A steel cover on a rack cable duct is held only by four of these, two on each long edge; either pair can let go while the other acts as the hinge. Take the hinge axis as datum. The pin is two 9 mm bar ends in line, 6.45 mm apart, with flats 1.9 mm from the axis on the outer side, rising 5 degrees to the rear, and 3.8 mm on the inner side. The cover is 2.14 mm thick when coated, its inner face 7 mm ahead of the axis. Its edge is 9 mm outward, cut back to 6 mm over a 24 mm wide notch, and an 8 x 4 mm slot is centred 9 mm inward. When shut, a pair should release at 10 to 40 N. Once turned, it must stay on and hold the open cover, about 100 N·mm each. With the cover shut, nothing may reach more than 11.4 mm outward. Indoors; 48,000 a year.

The part has to be its own spring and rub on the bars at every opening, so it is moulded in acetal. It is drawn along the hinge axis and parted in the middle, which gives one section, apart from a rib and a barb near the middle, with 0.5 degree of draft each way.

The C-shaped jaw is 1.8 mm thick with a 9.2 mm bore, open to the rear. Its 5.5 mm mouth snaps over the flats, 6.05 mm across, but holds fast on the 9 mm round once turned. A hump on the inner jaw comes to 3.9 mm from the axis. It just clears the flat when shut and presses on the 4.5 mm radius when open, which brakes the cover.

A pointed rib 5.8 mm wide sits between the bar ends and centres the cover. On the other side a 2.4 mm slot takes the cover's edge, and a barb 0.8 mm high catches in its slot. The 22.5 x 23 mm front pad fills the notch's depth and hides the slot.

The part in CadQuery (millimetres):

```python
"""Hinge clip. The origin is on the hinge axis; the jaw opens toward +y, its lip toward +z."""

from math import acos, cos, degrees, dist, radians, sin, tan
import cadquery as cq

SHEET = 2
ROW_Z = 33  # from the cover's middle to the hinge axis
FINGER_R = 4.5  # radius of the bars
FIT = 0.2  # a side, between plastic and steel before its powder coat
BARB_LAND, BARB_PLAY = 0.6, 0.25  # the flat on the barb's tip, and its play in the cover's slot
DRAFT = 1
COVER_H = 84
COVER_OFF = 7  # hinge axis to the cover's inner face
NOTCH_DEPTH = 3
KEEP_W, KEEP_H, KEEP_Z = 8, 4, 24  # slots for the clips' barbs
CLIP_W, CLIP_H, PAD_T, CLIP_R = 22.5, 23, 2, 0.8
CLIP_DRAFT = 0.5
JAW_T, JAW_PLAY, JAW_ROOT_R = 1.8, 0.1, 1.5
JAW_WRAP, LIP_R, LIP_Z = 55, 1.5, 10  # the outer jaw hooks behind the bar, then flares
HEEL_WRAP, CURL_R, CURL, HUMP_R, HUMP = 65, 2, 44, 6, 52
KEY_W, KEY_T, KEY_NOSE, KEY_TIP = 5.8, 2, 4, 0.8  # a pointed rib that centres the jaw between two bars
CLIP_BARB_H, SLOT_R = 0.8, 0.5  # in the slot for the cover
EDGE = COVER_H / 2 - ROW_Z  # the cover's edge, beyond the hinge axis


def polar(radius, angle, centre=(0, 0)):
    return (centre[0] + radius * cos(radians(angle)), centre[1] + radius * sin(radians(angle)))


bore = FINGER_R + JAW_PLAY
jaw = bore + JAW_T / 2
back = bore + JAW_T
inside, outside = FIT - COVER_OFF, -COVER_OFF - SHEET - FIT
foot = EDGE - CLIP_H
roof = EDGE - NOTCH_DEPTH + FIT

# angles about the hinge axis, and centres of the jaws' bends
lip_a, heel_a = 90 - JAW_WRAP, 180 + HEEL_WRAP
curl_a = heel_a + CURL
hump_a = curl_a - 180 - HUMP
lip = polar(jaw + LIP_R, lip_a)
curl = polar(jaw - CURL_R, heel_a)
hump = polar(CURL_R + HUMP_R, curl_a, curl)
root_a = degrees(acos((JAW_ROOT_R - bore) / (back + JAW_ROOT_R)))
heel_root_a = 360 - degrees(acos((CLIP_R - bore) / (back + CLIP_R)))

# centre, radius, first and last angle of each bend; straight lines join them
bends = [
    # pad, bridge and rear leg round the cover's edge
    ((outside - PAD_T + CLIP_R, foot + CLIP_R), CLIP_R, 180, 270),
    ((outside - CLIP_R, foot + CLIP_R), CLIP_R, 270, 360),
    ((outside + SLOT_R, roof - SLOT_R), SLOT_R, 180, 90),
    ((inside - SLOT_R, roof - SLOT_R), SLOT_R, 90, 0),
    ((inside + CLIP_R, foot + CLIP_R), CLIP_R, 180, 270),
    ((-bore - CLIP_R, foot + CLIP_R), CLIP_R, 270, 360),
    # inner jaw
    (polar(back + CLIP_R, heel_root_a), CLIP_R, 180, heel_root_a - 180),
    ((0, 0), back, heel_root_a, heel_a),
    (curl, CURL_R + JAW_T / 2, heel_a, curl_a),
    (hump, HUMP_R - JAW_T / 2, curl_a - 180, hump_a),
    (polar(HUMP_R, hump_a, hump), JAW_T / 2, hump_a + 180, hump_a + 360),
    (hump, HUMP_R + JAW_T / 2, hump_a, curl_a - 180),
    (curl, CURL_R - JAW_T / 2, curl_a, heel_a),
    # outer jaw with its lip
    ((0, 0), bore, heel_a, lip_a),
    (lip, LIP_R + JAW_T / 2, lip_a + 180, 360),
    ((lip[0] + LIP_R, LIP_Z), JAW_T / 2, 0, 180),
    (lip, LIP_R - JAW_T / 2, 360, lip_a + 180),
    ((0, 0), back, lip_a, root_a),
    (polar(back + JAW_ROOT_R, root_a), JAW_ROOT_R, root_a + 180, 180),
    # top of the bridge
    ((-bore - CLIP_R, EDGE - CLIP_R), CLIP_R, 0, 90),
    ((outside - PAD_T + CLIP_R, EDGE - CLIP_R), CLIP_R, 90, 180),
]


def section(x):
    """The clip's outline at x, drawn in by the draft."""
    inset = x * tan(radians(CLIP_DRAFT))
    wire, last = cq.Workplane("YZ", origin=(x, 0, 0)), None
    for centre, radius, first_a, last_a in bends:
        r = radius - inset if last_a > first_a else radius + inset
        first = polar(r, first_a, centre)
        if last is None:
            wire = wire.moveTo(*first)
        elif dist(last, first) > 1e-6:
            wire = wire.lineTo(*first)
        last = polar(r, last_a, centre)
        wire = wire.threePointArc(polar(r, (first_a + last_a) / 2, centre), last)
    return wire.close().val()


half = cq.Workplane(obj=cq.Solid.makeLoft([section(0), section(CLIP_W / 2)], True))

key_draft = KEY_W / 2 * tan(radians(DRAFT))
key = (
    cq.Workplane("XY")
    .polyline([(-KEY_W / 2, -jaw), (KEY_W / 2, -jaw), (KEY_W / 2, 0),
               (KEY_TIP / 2, KEY_NOSE), (-KEY_TIP / 2, KEY_NOSE), (-KEY_W / 2, 0)])
    .close()
    .extrude(-KEY_T)
    .intersect(
        cq.Workplane("XZ")
        .polyline([(0, 0), (-KEY_W / 2, -key_draft), (-KEY_W / 2, key_draft - KEY_T),
                   (0, -KEY_T), (KEY_W / 2, key_draft - KEY_T), (KEY_W / 2, -key_draft)])
        .close()
        .extrude(2 * jaw, both=True)
    )
)

# barb for the cover's slot, on the pad, which a pull presses against the cover
top = KEEP_Z + KEEP_H / 2 - ROW_Z - BARB_PLAY
barb = (
    cq.Workplane("YZ")
    .polyline([(outside - FIT, top), (outside - FIT, top - KEEP_H + BARB_LAND),
               (outside + CLIP_BARB_H, top - BARB_LAND), (outside + CLIP_BARB_H, top)])
    .close()
    .extrude((KEEP_W - SHEET) / 2, both=True)
)

result = half.mirror("YZ", union=True).union(key).union(barb)
```
